Two drawers run side by side under a desk, and this part carries the inner runner of each. It hangs from the worktop; nothing may stand on the floor.

Depths are from the desk sides' front edge, heights from the floor. The worktop's underside is at 735, with bolts at depths 124 and 320 and 8 x 30 mm dowels at 156 and 288. Bolts lock into 15 mm cams 24 mm from the joint. A rail crosses at depths 55 to 70, heights 675 to 735, and is fixed from the front by 3.5 x 40 screws at heights 690 and 720. A back panel is nailed on at depth 380.

Runners start at depth 3, one on each face. Their 3.5 x 13 screws go in at height 602, at depths 40, 168 and 264, or 56, 136 and 232. The drawers leave 15 mm between runners. Both open and full, they press down with 160 N at depth 17 and up with 105 N at 74. Knees need 520 mm. 10,000 a year.

The crossing rail shapes this part. The board runs from depth 3 to 380 and is 150 mm high, with its top front corner notched out. The notch's rear edge bears on the rail and takes its two screws. Its floor is 7 mm below the rail, so the 7 mm corner radius left by the cutter stays clear.

Below the notch 83 mm of height remains. There 160 N at a lever of 53 mm gives 8.5 Nm and about 0.5 MPa, which MDF carries easily.

The board is 15 mm thick, sawn, routed and painted. Runner screws enter nearly 12 mm from each face, so opposite screws would collide. I drill both hole patterns right through, and each runner uses its own.

Two cams and two dowels hang the board from the worktop. Its lower edge, at 585 mm, leaves the knees free.

The model, in CadQuery:

```python
"""Divider."""

from math import radians, tan
import cadquery as cq

BOARD = 15
WORKTOP = 750
UNDER_TOP = WORKTOP - BOARD
DEPTH = 380
POST_T = 18
TOP_RAIL_H, TOP_RAIL_Y = 60, 62.5  # on edge under the top, set back so that the drawers lift out ahead of it
DIVIDER_H, NOTCH_R = 150, 7  # notched round the top rail
TOP_RAIL_Z, NOTCH_Y = UNDER_TOP - TOP_RAIL_H / 2, TOP_RAIL_Y + BOARD / 2
NOTCH_Z = UNDER_TOP - TOP_RAIL_H - NOTCH_R
MIRROR_T = 3
TAPE_T = 1
FRONT_Y = BOARD + TAPE_T + MIRROR_T - POST_T  # the fronts' rear face; the glass is flush with the posts
RUNNER_H = 24
RUNNER_BACK = 2
RUNNER_Z = 587
RUNNER_HOLES = (37, 165, 261)
SPARE_HOLES = (53, 133, 229)  # used on the divider's left face, so that the screws of its two rails miss each other
DIP = 3
RUNNER_Y = FRONT_Y + RUNNER_BACK
HOLE_Z = DIP + RUNNER_H / 2
CAM_D = 15
CAM_SET = 24
CAM_DEEP = 12
BOLT_BORE = 8
DOWEL_D = 8
DOWEL_IN_EDGE = 21
DRILL_POINT = 118
TOP_CAMS, TOP_DOWELS = (124, 320), (156, 288)  # from the front, in the sides and the divider
DIVIDER_SCREWS = (-15, 15)
UPSTAND_SCREW = (3.5, 40, 2.5, 4)
RUNNER_SCREW = (3.5, 13, 2.5, 4.8)


def drill(edge, places, d, depth):
    """Into an edge, where the hole ends in the drill's point."""
    point = d / 2 / tan(radians(DRILL_POINT / 2))
    bit = (
        cq.Workplane("XZ")
        .polyline([(0, 0), (d / 2, 0), (d / 2, depth), (0, depth + point)])
        .close()
        .revolve(360, (0, 0, 0), (0, 1, 0))
        .val()
    )
    return edge.pushPoints(places).eachpoint(lambda loc: bit.moved(loc), True)


# workplanes in the middle of the edges, facing into the board
top_edge = cq.Workplane("XZ", origin=(0, UNDER_TOP, -BOARD / 2))
notch_edge = cq.Workplane("YZ", origin=(NOTCH_Y, 0, -BOARD / 2))

_, length, pilot, _ = UPSTAND_SCREW

divider = (
    cq.Workplane("XY")
    .polyline([
        (RUNNER_Y, UNDER_TOP - DIVIDER_H),
        (DEPTH, UNDER_TOP - DIVIDER_H),
        (DEPTH, UNDER_TOP),
        (NOTCH_Y, UNDER_TOP),
        (NOTCH_Y, NOTCH_Z),
        (RUNNER_Y, NOTCH_Z),
    ])
    .close()
    .extrude(-BOARD)
    .edges("|Z")
    .edges(cq.selectors.NearestToPointSelector((NOTCH_Y, NOTCH_Z, -BOARD / 2)))
    .fillet(NOTCH_R)
)

divider = (
    divider
    .pushPoints([(y, UNDER_TOP - CAM_SET) for y in TOP_CAMS])
    .hole(CAM_D, CAM_DEEP)
    .cut(drill(top_edge, [(y, 0) for y in TOP_CAMS], BOLT_BORE, CAM_SET))
    .cut(drill(top_edge, [(y, 0) for y in TOP_DOWELS], DOWEL_D, DOWEL_IN_EDGE))
    .cut(drill(notch_edge, [(TOP_RAIL_Z + z, 0) for z in DIVIDER_SCREWS], pilot, round(length - BOARD + 2)))
    .pushPoints([(RUNNER_Y + x, RUNNER_Z + HOLE_Z) for x in RUNNER_HOLES + SPARE_HOLES])
    .hole(RUNNER_SCREW[2])
)

result = divider
```
